Needed: the front closure of an underwater motor, which also carries the shaft's front bearing.

Datum: the housing's front face, depths measured aft into it.
- Housing: 70 mm outside; bore 62 mm to 9 deep, then a cone to 60 mm at 12 deep.
- Three M4×12 countersunk screws enter radially at 6 deep, 120° apart, through 4 mm of wall.
- Bearing: 28 mm outside, from 12 to 20 deep; it must be free to shift lengthwise.
- Seal: a 56 × 2 O-ring.
- A zinc anode, 22 mm across flats with an M6×10 stud, stands on the tip.
- Radial load about 20 N; water flows past at 4 m/s, fresh or brackish.
- 80 a year.

The cap is turned from 6061 in two chuckings and hard anodised, with the anode as second guard against brackish water. The anode's M6 thread must be plugged during anodising and stay bare: the coat insulates, and zinc guards only metal that it touches.

From the front face a 61.8 mm collar fills the housing's wide mouth; behind it a 59.94 mm spigot fits the 60 mm bore. The O-ring groove lies in that spigot, 15 mm deep, past the screw holes. Its 56.9 mm root leaves 1.55 mm for the 2 mm cord, a squeeze of 22 %. On the way in the ring stands 60.9 mm across, so it passes the 62 mm mouth and its holes untouched.

The bearing seat is 8.5 mm long for an 8 mm bearing, which leaves it 0.5 mm to float. For the ring to slide, the seat's bore must be 28 G7 (28.007 to 28.028 mm), measured over the anodising.

Ahead of the housing the nose is solid and 24 mm long, rounded to 22 mm. That leaves a 26 mm flat, just enough for the anode's corners. All threads are blind.

The model, in FreeCAD:

```python
"""Nose cap. z points aft, and the housing's front face lies at z = -196."""

from math import cos, radians, sin
import FreeCAD as App
import Part
from FreeCAD import Vector

UP = Vector(0, 0, 1)
PITCH = {3: 0.5, 4: 0.7, 5: 0.8, 6: 1, 8: 1.25, 10: 1.5, 12: 1.75}  # ISO metric coarse
ANODE_STUD = (6, 10)
MOTOR_D = 70
MOTOR_FRONT = -196
STATOR_D = 60
NOSE_BEARING_Z = -184
NOSE_SEAL_Z = -181
NOSE_SCREW_Z = -190
NOSE_L = 24
NOSE_MOUTH = (62, -187, -184)  # wider than the O-ring as far as the screw holes go, then a cone: diameter, and z of the cone's ends


def around(diameter, count, start=0):
    return [(diameter / 2 * cos(a), diameter / 2 * sin(a)) for a in (radians(start + 360 * k / count) for k in range(count))]


def tap_drill(m, pitch):
    return round(m - pitch + 0.01, 1)


def tapped(m, at, depth, along):
    """A blind thread of that depth, at the major diameter; the tap drill goes three pitches further."""
    lead = PITCH[m]
    thread = Part.makeCylinder(m / 2, depth + 0.5, at - along * 0.5, along)
    drill = Part.makeCylinder(tap_drill(m, lead) / 2, depth + 3 * lead, at, along)
    return thread.fuse(drill)


BEARING = {6001: (28, 8, 17.1), 6201: (32, 10, 18.4)}  # outside, width, outside of the inner ring


def anode_seat(at, along):
    return tapped(ANODE_STUD[0], at, ANODE_STUD[1] + 0.5, along)


NOSE_WAYS = [Vector(*at, 0) for at in around(2, 3, 30)]
NOSE_HOLES = [*(tapped(4, way * (NOSE_MOUTH[0] / 2) + Vector(0, 0, NOSE_SCREW_Z), 9.5, way * -1) for way in NOSE_WAYS),
              anode_seat(Vector(0, 0, MOTOR_FRONT - NOSE_L), UP)]


def make_nose_cap():
    spigot, root, seat, face = STATOR_D / 2 - 0.03, STATOR_D / 2 - 1.55, BEARING[6001][0] / 2, NOSE_BEARING_Z + BEARING[6001][1]
    collar, step = NOSE_MOUTH[0] / 2 - 0.1, NOSE_MOUTH[1]
    front, radius = MOTOR_FRONT - NOSE_L, NOSE_L - 2

    # the rounded nose
    centre = Vector(MOTOR_D / 2 - radius, 0, front + radius)
    start = centre + Vector(0, 0, -radius)
    middle = centre + Vector(radius * cos(radians(45)), 0, -radius * sin(radians(45)))
    end = centre + Vector(radius, 0, 0)
    nose = Part.Arc(start, middle, end).toShape()

    # the rest of the section, from the end of the arc round to its start
    points = [(MOTOR_D / 2, MOTOR_FRONT), (collar, MOTOR_FRONT),
              (collar, step), (spigot, step + 1),
              (spigot, NOSE_SEAL_Z - 1.4), (root, NOSE_SEAL_Z - 1.4), (root, NOSE_SEAL_Z + 1.4), (spigot, NOSE_SEAL_Z + 1.4),
              (spigot, face - 0.8), (spigot - 0.8, face),
              (seat + 0.5, face), (seat, face - 0.5),
              (seat, NOSE_BEARING_Z - 0.5), (seat - 2.5, NOSE_BEARING_Z - 0.5), (seat - 2.5, NOSE_BEARING_Z - 3), (0, NOSE_BEARING_Z - 3),
              (0, front)]
    outline = Part.makePolygon([end, *(Vector(r, 0, z) for r, z in points), start])

    section = Part.Face(Part.Wire([nose, *outline.Edges]))
    cap = section.revolve(Vector(0, 0, 0), UP, 360)
    for hole in NOSE_HOLES:
        cap = cap.cut(hole)
    return cap


result = make_nose_cap()
Part.show(result)
```
